The underside of a robot rat's waist holds turning gears, motor ends and a sensor board. Rats, bedding and fingers must be kept off them. Origin: waist centre; x rearward, z downward.

- Support: a plate at z 25.5 to 29.5, x ±14.3, y ±20, with two arms 14 mm wide that end at x ±36. Each end has an M1.6 thread at z = 27.9, 4.8 mm deep.
- Gears: 27 mm across, centred at x ±24, z 22.5 to 24.5.
- Motor ends reach z = 31.2 at x ±6.7, y 11 from the middle, with 1.5 mm leads over them. The leads leave on the robot's right, at x = 0.
- Flank plates cover x ±14.3 out to y ±21.5.
- At the front, the chest's links dip to z = 23.3 at x = -35, with the chest 16° nose down from the waist.
- Below z = 36 the wheel motors are in the way.
- The cover comes off for service. Five a year.

This is a light shell with a domed outside, wanted five times a year, so it is printed in resin with the supports on the inside.

The gears reach x = 37.5. With a 1.2 mm wall, the ends stand at 39.7 mm outside and clear them by 1 mm. The plan is eight-sided and narrows toward both ends. The dome peaks at z = 35.2 outside and 34 inside, over the motor ends and their leads and still short of the wheel motors.

Windows 29.2 mm wide in both flanks let the flank plates through. A notch 6.4 mm wide on the right lets the leads out. The rim is level all round at z = 22.2, 0.3 mm above the gears' teeth.

A rim at z = 23, cut back on a slope at the front for the dipping links, would leave the gears open from the side: their teeth begin at z = 22.5, 0.5 mm above such a rim, and at the front end the slope would bare all 2 mm of them. The level rim has no room for the links' full dip: at 16° they would strike it, 1.1 mm deep. So the chest's designer is asked to let the chest dip no more than 9°, where the links reach z = 21.7 and clear the rim by 0.5 mm. The cover goes on only once that limit is set. The gap above the rim, which the links need, stays open, and through it paws, fingertips and bedding still reach the gears' upper faces, 0.3 mm below the rim. So the need is still missed from above: before the robot meets rats, the gears must also get a guard over those faces. It can't be part of this cover, which goes on from below, past the gears. That guard isn't drawn yet.

Inside each end, a 7 mm wide pad bears on the plate's arm. One countersunk M1.6 screw at each end holds the cover, in a coarse 2.0 mm hole that allows for print error.

The model, in CadQuery:

```python
"""Belly cover."""

import cadquery as cq

SINK = {1.6: 3.2, 2: 4.5}
COARSE_CLEAR = 2  # ISO 273 coarse, for M1.6 in printed pieces
LEAD_D = 1.5
PLATE_Z = 25.5
PLATE_T = 4
PLATE_X = 14.3
PLATE_Y = 20
PLATE_END = 36
PLATE_MID = PLATE_Z + PLATE_T / 2
PLATE_TOP = PLATE_Z + PLATE_T
COVER_X = 39.7
COVER_END_Y = 11.5
COVER_Y = 22.5
COVER_CROWN = 35.2
COVER_WALL = 1.2
BELLY_RIM = 22.2  # 0.3 above the gears' teeth; the chest may dip 9 degrees at most
COVER_SCREW_Z = PLATE_MID + 0.4


def block(xs, ys, zs):
    size = [abs(b - a) for a, b in (xs, ys, zs)]
    return cq.Workplane("XY").box(*size).translate((sum(xs) / 2, sum(ys) / 2, sum(zs) / 2))


def cover_form(rim, wall):
    """The eight-sided, domed body of a waist cover, less a wall."""
    x, y, end_y = COVER_X - wall, COVER_Y - wall, COVER_END_Y - 0.7 * wall
    along, over = 190, 80  # radii of the dome
    dome = cq.Solid.makeTorus(
        along - over, over - wall, cq.Vector(0, 0, COVER_CROWN - along), cq.Vector(0, -1, 0)
    )
    corners = [(s * u, s * v) for s in (1, -1) for u, v in ((PLATE_X, -y), (x, -end_y), (x, end_y), (PLATE_X, y))]
    return (
        cq.Workplane("XY", origin=(0, 0, rim))
        .polyline(corners)
        .close()
        .extrude(COVER_CROWN)
        .edges("|Z and (<Y or >Y)")
        .fillet(3)
        .edges("|Z and >X")
        .fillet(2.5 - wall)
        .edges("|Z and <X")
        .fillet(5.5 - wall)
        .intersect(cq.Workplane(obj=dome))
    )


def waist_cover(rim, lead_side):
    cover = (
        cover_form(rim, 0)
        .faces(">Z")
        .edges()
        .fillet(1.5)
        .cut(cover_form(rim - 1, COVER_WALL))
        .cut(block((-PLATE_X - 0.3, PLATE_X + 0.3), (-COVER_Y - 1, COVER_Y + 1), (rim, PLATE_TOP + 0.2)))
        .cut(block((-3.2, 3.2), (lead_side * (PLATE_Y - 2), lead_side * COVER_Y), (rim, PLATE_TOP + LEAD_D + 0.2)))  # the leads leave on the right
    )
    for s, plane in ((-1, "ZY"), (1, "YZ")):
        cover = (
            cover.union(block((s * PLATE_END, s * (COVER_X - 0.8)), (-3.5, 3.5), (PLATE_Z - 0.4, PLATE_Z + PLATE_T + 1.3)))  # screw pad
            .copyWorkplane(cq.Workplane(plane, origin=(s * COVER_X, 0, COVER_SCREW_Z)))
            .cskHole(COARSE_CLEAR, SINK[1.6], 90, depth=COVER_X - PLATE_END)
        )
    return cover


result = waist_cover(BELLY_RIM, -1)
```
